The hub is the turning centre of a six-place pipette stand and carries six saddles 60° apart. Heights are from the saddles' seating plane. Each saddle covers a sector of 18.5° to each side, from 15 to 60 mm radius, with a recess 1.6 mm deep set 1.1 mm in from its edge. At 50 mm radius it has a screw boss, face at +7 mm, for a 2.9 x 9.5 mm screw from below. The hub turns on a 10 mm spindle in two bushes, 13.1 mm across and 6 mm long, with 20 x 1.5 mm flanges whose outer faces run at +1.5 and -49.8 mm. Below are a fixed column, 43 mm across, up to -55.8 mm, and its plug, 37.8 mm across, up to -50.8 mm. Any saddle may be pushed down with 15 N at 57 mm radius. Spills must drain. 10,000 a year.

15 N at 57 mm is 855 N mm of tilt. Putting the bushes at the two ends of a 48.3 mm tube sets their centres 42 mm apart, so each takes only 20 N.

It is one ABS moulding. The arms are cored from above and their 2.2 mm flanks are deepest near the axis. At 42 mm radius they are 24 mm deep and see about 0.5 MPa. A drum round the tube is cored from below, with three ribs, and clears the plug. Its lower edge runs 0.8 mm above the column.

A 1.5 mm lip round each arm fits the saddle's recess with 0.1 mm of play; it locates the saddle and holds spills back. Liquid that still gets in runs down the arm into the drum and out at the column. Screws sit in wells open below, 6.4 mm wide at the seat. Sections of about 5 mm remain behind the slots between arms and may sink slightly.

The part in build123d (millimetres):

```python
"""Hub. A flared star. Each arm has a screw tower, and a lip all round that locates its saddle and keeps spills out"""

from math import radians, sin, tan
from build123d import *

WALL, RIB = 2.2, 0.9
DRAFT = 1.5
RIB_DRAFT = 0.6
EDGE_R = 1
SOFT_R = 1.5
FIT = 0.1
SCREW_CLEAR = 3.4
THRUST_WASHER = (10, 16, 1)
BENCH_GAP = 1
NECK_H = 56.5
COLUMN_H = 154
COLUMN_R = 21.5
PLUG_H = 17
PLUG_SEAT = 12
SEAT_D = 13
BUSH_L = 6
FLANGE_T = 1.5
PLACES = 6
HUB_H = 55
SEAM = 0.8  # running gap over the column, wide enough for moulding tolerances
ARM_L, FLANK_ANGLE, SLOT_R, REVEAL = 60, 18.5, 5.7, 0.6
FLARE = [(COLUMN_R + 0.1, -HUB_H), (23.5, -49), (27.8, -40.5), (33, -33.3), (42, -24.3), (52, -17.3), (66, -12)]
DRUM_R, TUBE_R, POCKET_H = 19.8, 8.6, 47
SCREW_AT, TOWER_H, WELL_D = 50, 7, 6.4
LAP = 1.1
LIP_H = 1.5
HOOD_AT = 15
FLANK_DRAFT = 1
SADDLE_WALL = 2
Z_COLUMN = BENCH_GAP + NECK_H
Z_PLUG = Z_COLUMN + COLUMN_H - PLUG_SEAT
Z_TUBE = Z_PLUG + PLUG_H + THRUST_WASHER[2] + FLANGE_T
Z_HUB = Z_COLUMN + COLUMN_H + SEAM + HUB_H


def lean(height, angle=RIB_DRAFT):
    """How far a drafted wall moves over its height."""
    return height * tan(radians(angle))


def parallel(points, distance):
    """Points of the curve that runs at a distance to the left of a spline."""
    if not distance:
        return points
    curve = Edge.make_spline([Vector(p) for p in points])
    return [tuple(curve @ (i / 16) + (curve % (i / 16)).rotate(Axis.Z, 90) * distance)[:2] for i in range(17)]


def outline(curve, *corners):
    """A face bounded by a spline, and by straight lines from its end through the corners to its start."""
    with BuildSketch() as face:
        with BuildLine():
            Spline(*curve)
            Polyline(curve[-1], *corners, curve[0])
        make_face()
    return face.sketch


def wedge(angle, length, apex=0):
    """A triangle that opens along +x by the angle to each side."""
    with BuildSketch() as face:
        Polygon((apex, 0), (length, -lean(length - apex, angle)), (length, lean(length - apex, angle)), align=None)
    return face.sketch


def pin(radius, height):
    """A round boss or core that widens upward by the draft."""
    with BuildPart() as cone:
        Cone(radius, radius + lean(height), height, align=(Align.CENTER, Align.CENTER, Align.MIN))
    return cone.part


def rib(length, height):
    """A rib along +x that thickens upward by the draft."""
    with BuildPart() as web:
        with BuildSketch(Plane.YZ):
            Polygon((-RIB / 2, 0), (RIB / 2, 0), (RIB / 2 + lean(height), height), (-RIB / 2 - lean(height), height), align=None)
        extrude(amount=length)
    return web.part


def curved_edges(part):
    """The edges round the largest revolved curve of a part, without its seam."""
    face = part.faces().filter_by(GeomType.REVOLUTION).sort_by(SortBy.AREA)[-1]
    return ShapeList(e for e in face.edges() if sum(e in f.edges() for f in part.faces()) == 2)


def flare(inset):
    """The trumpet that the arms' undersides lie on."""
    curve = parallel(FLARE, inset)
    with BuildPart() as trumpet:
        with BuildSketch(Plane.XZ.rotated((0, 0, 180 / PLACES))):
            add(outline(curve, (curve[-1][0], TOWER_H), (0, TOWER_H), (0, curve[0][1])))
        revolve()
    return trumpet.part


def arm_plan(inset):
    """An arm seen from above, drawn in by the inset."""
    with BuildSketch() as plan:
        add(wedge(FLANK_ANGLE, ARM_L - inset, inset / sin(radians(FLANK_ANGLE))))
        split(bisect_by=Plane.YZ.offset(HOOD_AT + inset))
    return plan.sketch


def arm_pocket(skin):
    """Cores an arm from above. Its low end opens into the drum, so that it drains at the column's seam"""
    with BuildPart() as pocket:
        with BuildSketch(Plane.XY.offset(LIP_H)):
            add(arm_plan(WALL))
        extrude(amount=-LIP_H - POCKET_H, taper=RIB_DRAFT)
        add(flare(skin), mode=Mode.INTERSECT)
    return pocket.part


tube, pocket = Z_TUBE - Z_HUB, arm_pocket(WALL)
with BuildSketch() as slot:
    add(wedge(180 / PLACES - FLANK_ANGLE, 2 * ARM_L))
    fillet(slot.vertices().sort_by(Axis.X)[0], SLOT_R)
with BuildPart() as tower:
    with Locations(Pos(SCREW_AT, 0, TOWER_H) * Rot(180, 0, 90)):
        add(pin(WELL_D / 2 + SADDLE_WALL, HUB_H))
    add(flare(WALL / 2), mode=Mode.INTERSECT)
with BuildPart() as hub:
    with BuildSketch() as star:
        RegularPolygon(ARM_L, PLACES, major_radius=False, rotation=180 / PLACES)
        with PolarLocations(0, PLACES, 180 / PLACES):
            add(slot.sketch, mode=Mode.SUBTRACT)
        fillet(star.vertices().filter_by(lambda v: Vector(v).length > ARM_L), SOFT_R)
    extrude(amount=-HUB_H - 1, taper=RIB_DRAFT)
    add(flare(0), mode=Mode.INTERSECT)
    fillet(curved_edges(hub.part).filter_by_position(Axis.Z, 0.5 - HUB_H, 0), EDGE_R)
    chamfer(hub.faces().sort_by(Axis.Z)[-1].edges(), REVEAL)
    with BuildSketch():
        with PolarLocations(0, PLACES):
            add(arm_plan(LAP + FIT))
    extrude(amount=LIP_H, taper=FLANK_DRAFT)
    with PolarLocations(0, PLACES):
        add(pocket, mode=Mode.SUBTRACT)
        add(tower.part)
    with Locations((0, 0, TOWER_H - WALL)), PolarLocations(SCREW_AT, PLACES):
        add(pin(WELL_D / 2, HUB_H), rotation=(180, 0, 0), mode=Mode.SUBTRACT)
        Hole(SCREW_CLEAR / 2)
    with BuildPart(mode=Mode.SUBTRACT):  # the drum is cored from below, round a ribbed bearing tube
        with BuildSketch(Plane.XY.offset(-HUB_H)):
            Circle(DRUM_R)
        extrude(amount=HUB_H - WALL, taper=RIB_DRAFT)
        with Locations((0, 0, tube)):
            add(pin(TUBE_R, -tube), mode=Mode.SUBTRACT)
            with PolarLocations(0, PLACES // 2, 180 / PLACES):
                add(rib(DRUM_R, -tube), mode=Mode.SUBTRACT)
    with BuildSketch(Plane.XZ):
        r = SEAT_D / 2
        Polygon((0, 0), (0, tube), (r, tube), (r, tube + BUSH_L), (r - lean(-tube / 2 - BUSH_L, DRAFT), tube / 2), (r, -BUSH_L), (r, 0), align=None)
    revolve(mode=Mode.SUBTRACT)

result = hub.part
```
